- Carries a radiator fan on the rear end of an alternator's shaft.
- Datum: the fan's mounting face, z = 0; z runs rearward.
- Fan: centred on a 40 mm pilot, 3 mm high, and held by four M6 screws on a 78 mm circle. It weighs up to 0.5 kg and takes up to 1 N m.
- Shaft: 15 mm as far as z −10, then stepped down for an M12 thread to its end at z 3, with a 5 mm key that stands 2 mm out and lies between z −26.5 and −12.5.
- A 20 mm spacer supports the wheel at z −28. An M12 nut, 18 mm across flats and 6 mm high, clamps it over a 29 mm washer 3 mm thick.
- The nut must not touch the fan.
- A fixed cover ends at z −13, with a 29 mm hole round the shaft.
- Up to 6,000 rpm; 20,000 a year.

The fan must run true, so mounting face, pilot and bore are turned in one chucking on an A380 die casting. The wheel is then balanced.

The flange is 94 mm across and 4 mm thick. Four bosses behind it give the M6 screws 9.5 mm of thread and stay 3.5 mm clear of the cover.

A hub up to 26 mm across passes through the cover's hole down to the spacer. Its broached keyway has little to do: 1,000 / 7.5 = 133 N on 9 × 2 mm of flank is 7 MPa.

The pilot is hollow. A cup 32 mm across takes washer and nut, and the nut ends 1.5 mm below the pilot's rim. The cup's floor is 4 mm thick and runs 1.5 mm from the cover.

CAD program (CadQuery, mm):

```python
"""Rear wheel. A keyed flange for a radiator fan; rim, face, pilot, cup and bore are turned.

Z runs rearward, as in the brief, but the fan's mounting face lies at z = 147 here, not at 0.
"""

from math import radians, tan
import cadquery as cq

STOCK = 0.5
LEAD_IN = 0.5
REAR_BEARING = (15, 35, 11, 21.4)
KEY_W = 5
KEY_IN_HUB = 2.3
WHEEL_R, WHEEL_FACE, WHEEL_T = 47, 147, 4
WHEEL_Z, WHEEL_HUB_R, WHEEL_SEAT, WHEEL_CUP_R = 119, 13, 139.5, 16  # hub, and the cup that takes the nut
PILOT_R, PILOT_H, WHEEL_PCD, WHEEL_BOSS_D, WHEEL_THREAD_L = 20, 3, 78, 12.5, 9.5  # pilot and four M6 for a radiator fan


def turned(*points):
    """The solid of revolution of an (r, z) section; (r, z, radius) is a rounded corner."""
    body = (
        cq.Workplane("XZ")
        .polyline([p[:2] for p in points])
        .close()
        .revolve(360, (0, 0, 0), (0, 1, 0))
    )
    for r, z, radius in (p for p in points if len(p) == 3):
        body = body.edges("%CIRCLE").filter(
            lambda e: abs(e.radius() - r) < 1e-3 and abs(e.Center().z - z) < 1e-3
        ).fillet(radius)
    return body


def peg(d, length, angle, edge):
    """A drafted peg, true at z = 0, drawn downwards; its far edge is rounded."""
    cone = cq.Solid.makeCone(
        d / 2, d / 2 - length * tan(radians(angle)), length, dir=cq.Vector(0, 0, -1)
    )
    return cq.Workplane(obj=cone).faces("<Z").edges().fillet(edge)


def wheel_casting():
    front, face, end, under = WHEEL_FACE - WHEEL_T, WHEEL_FACE + STOCK, WHEEL_FACE + PILOT_H, WHEEL_SEAT - WHEEL_T
    body = turned(
        (0, WHEEL_Z - STOCK), (WHEEL_HUB_R - 0.5, WHEEL_Z - STOCK), (WHEEL_HUB_R, under, 1.5),
        (PILOT_R, under, 2), (PILOT_R + 0.3, front, 2), (WHEEL_R + 0.3, front), (WHEEL_R + STOCK, face),
        (PILOT_R + STOCK, face), (PILOT_R + 0.3, end), (0, end),
    )
    boss = peg(WHEEL_BOSS_D, front - (WHEEL_FACE - WHEEL_THREAD_L), 2, 1).val()
    bosses = (
        cq.Workplane("XY", origin=(0, 0, front))
        .polarArray(WHEEL_PCD / 2, 0, 360, 4)
        .eachpoint(lambda loc: boss.moved(loc))
    )
    return body.union(bosses)


end, bore_r = WHEEL_FACE + PILOT_H, REAR_BEARING[0] / 2
machined = turned(
    (bore_r + LEAD_IN, WHEEL_Z), (WHEEL_R, WHEEL_Z), (WHEEL_R, WHEEL_FACE - LEAD_IN),
    (WHEEL_R - LEAD_IN, WHEEL_FACE), (PILOT_R, WHEEL_FACE, 0.4),
    (PILOT_R, end - LEAD_IN), (PILOT_R - LEAD_IN, end), (WHEEL_CUP_R, end),
    (WHEEL_CUP_R, WHEEL_SEAT, 0.4), (bore_r, WHEEL_SEAT), (bore_r, WHEEL_Z + LEAD_IN),
)
keyway = cq.Workplane("XY").box(bore_r + KEY_IN_HUB, KEY_W, end, centered=(False, True, False))

wheel = (
    wheel_casting()
    .intersect(machined)
    .cut(keyway)
    .copyWorkplane(cq.Workplane("XY", origin=(0, 0, WHEEL_FACE)))
    .polarArray(WHEEL_PCD / 2, 0, 360, 4)
    .hole(6)  # M6
)

result = wheel
```
